Each end of the trainer's base cylinder is closed by a removable plate that carries a transport wheel. We need the seat inside the cylinder that this plate fastens to.

The cylinder is steel tube with a bore of 129.35 mm. The plate is 129 mm across and 4.76 mm thick, with four 5.5 mm holes on a 118.5 mm pitch circle, and lies against the seat's outer face, 19.8 mm inside the tube's end. The wheel puts up to 600 N on the plate, 38 mm outboard of its outer face.

Motor and electronics go in through the seat. The largest is a power supply whose corners lie 53.1 mm from the cylinder's axis. Indoor use; 300 a year.

The seat has to leave the bore as open as it can and still hold four screws, so it is a flat ring. The supply's corners need a radius of 53.1 mm; a 108 mm bore gives 54. The outside is 129 mm, which slides into the tube with 0.35 mm to spare and is welded there. The 118.5 mm pitch circle runs along the middle of the band, with 2.75 mm of metal on either side of each M5 thread.

The wheel's moment at the seat's face is 600 N × (38 + 4.76) mm = 26 Nm. Shared by two pairs of screws 84 mm apart, that is about 150 N a screw. Plate of 4.76 mm gives each M5 nearly six turns of thread, which is ample, so no nuts are needed where no hand can reach. It is laser-cut from S235, which welds to the tube without trouble, then tapped and painted with the frame.

The part in build123d (millimetres):

```python
"""Base ring."""

import math
from build123d import *

PLATE_T = 4.76
RING_D = 129
RING_BORE = 108
RING_PCD = 118.5


def polar(r, angle, centre=(0, 0)):
    return centre[0] + r * math.cos(math.radians(angle)), centre[1] + r * math.sin(math.radians(angle))


def circle_of(r, count, start=0):
    return [polar(r, start + 360 * k / count) for k in range(count)]


with BuildPart() as p:
    with BuildSketch():
        Circle(RING_D / 2)
        Circle(RING_BORE / 2, mode=Mode.SUBTRACT)
    extrude(amount=PLATE_T)
    with Locations(*circle_of(RING_PCD / 2, 4, 45)):
        Hole(5 / 2)

result = p.part
```
